A plastic paddle that stirs sticky rice is moulded round this shaft, over 61.7 mm to each side of the machine's middle. The shaft turns in two plastic bushes of 10.2 mm bore, which reach from 61.9 to 70.7 mm on either side. Each holds a 10 x 1.5 mm O-ring in a 12.5 mm seat at its inner end, and is pushed on from the shaft's end.

On the right, at 71 mm from the middle, begins the face of a drive joint with a slot 6.4 wide and 5.5 deep. The shaft must drop into it sideways, from above, each time the feeder is put back after washing. On the left it may reach 75 mm.

It turns at up to 34 rpm with 3 N m at work; a jam can bring 13 N m. Rice, vinegar and hot water reach it. We need 4,800 a year.

Vinegar and washing call for stainless steel, and 303 turns well. The core is a 10 mm bar, 148 mm long, running with 0.2 mm of play in its bushes. In a jam its shear stress is 16·13,000/(π·10³) = 66 MPa.

On a smooth bar only the plastic's shrinkage would grip, which slackens with heat and time. So the bar has a straight knurl over the middle 60 mm, under the paddle: 30 grooves, 0.8 mm wide and 0.42 deep, which the plastic fills. Their closed ends keep the paddle from creeping along the bar. In a jam the plastic in the grooves bears only 13,000/(5·30·0.8·60) = 1.8 MPa in shear. The steel left between them is 9.15 mm thick, and bears 16·13,000/(π·9.15³) = 86 MPa.

The right end is milled to a tang, 6 mm across its flats and 6 long. Its last 5 mm enter the slot, with 0.4 mm to spare in width and 0.5 in depth. Its shoulders stand 70 mm from the middle, 1 mm short of the joint's face. Flush with that face, the paddle's 0.2 mm of end play could push them past it, and the shaft would catch as it drops in; now at least 0.8 mm stays free. The taper behind them begins at 68.6 mm, inside the bush, which bears on the full 10 mm up to there.

An O-ring pushed over sharp tang edges would be cut. So both ends are turned down to 9 mm, which the ring passes freely, and a 20 degree taper behind leads it up to 10. Tumbling then rounds the edges.

The tang is the weak section: about 13,000/(0.22·8·6²) = 205 MPa in a jam, enough to twist it if the bar is soft 303, which yields in shear at about 120 MPa, against 47 MPa at work. The drive's torque limit cannot protect it: 13 N m is what the motor's peak of 5 N m brings through the gears, 5·48/18. So the bar must be ordered cold-drawn, with a yield strength of at least 400 MPa, which bears 0.58·400 = 232 MPa in shear.

The part in CadQuery (millimetres):

```python
"""Paddle core. z = 0 is its left end, 72 mm from the machine's middle, and z points to the right. A taper at each end leads the O-ring on, behind the tang's shoulders; tumbling rounds its edges."""

import math
import cadquery as cq

TANG, TANG_L, TANG_D = 6, 6, 9  # across the flats, length, and the diameter that the O-ring passes freely; the shoulders stay 1 mm short of the drive joint
CORE = [(10, 148)]  # turned pieces are lists of diameter and length
CORE_END = 72  # from the left end to the machine's middle
KNURL = (60, 30, 0.6)  # length, number of grooves, and the square whose corner shapes them; the moulded paddle fills them
SEAL_LEAD = 20


def tan(angle):
    return math.tan(math.radians(angle))


def core_contour():
    (d, length), = CORE
    tip, lead, root = TANG_D / 2, (d - TANG_D) / 2 / tan(SEAL_LEAD), length - TANG_L
    return [(tip, 0), (d / 2, lead), (d / 2, root - lead), (tip, root), (tip, length)]


(d, length), = CORE
core = (
    cq.Workplane("XZ")
    .polyline([(0, 0), *core_contour(), (0, length)])
    .close()
    .revolve(360, (0, 0, 0), (0, 1, 0))
)

flats = (
    cq.Workplane("XY", origin=(0, 0, length - TANG_L))
    .pushPoints([(0, TANG / 2 + 5), (0, -TANG / 2 - 5)])
    .rect(20, 10)
    .extrude(TANG_L)
)

knurl_l, grooves, size = KNURL
knurl = (  # straight knurl under the paddle
    cq.Workplane("XY", origin=(0, 0, CORE_END - knurl_l / 2))
    .polarArray(d / 2, 0, 360, grooves)
    .polygon(4, size * math.sqrt(2))
    .extrude(knurl_l)
)

result = core.cut(flats).cut(knurl)
```
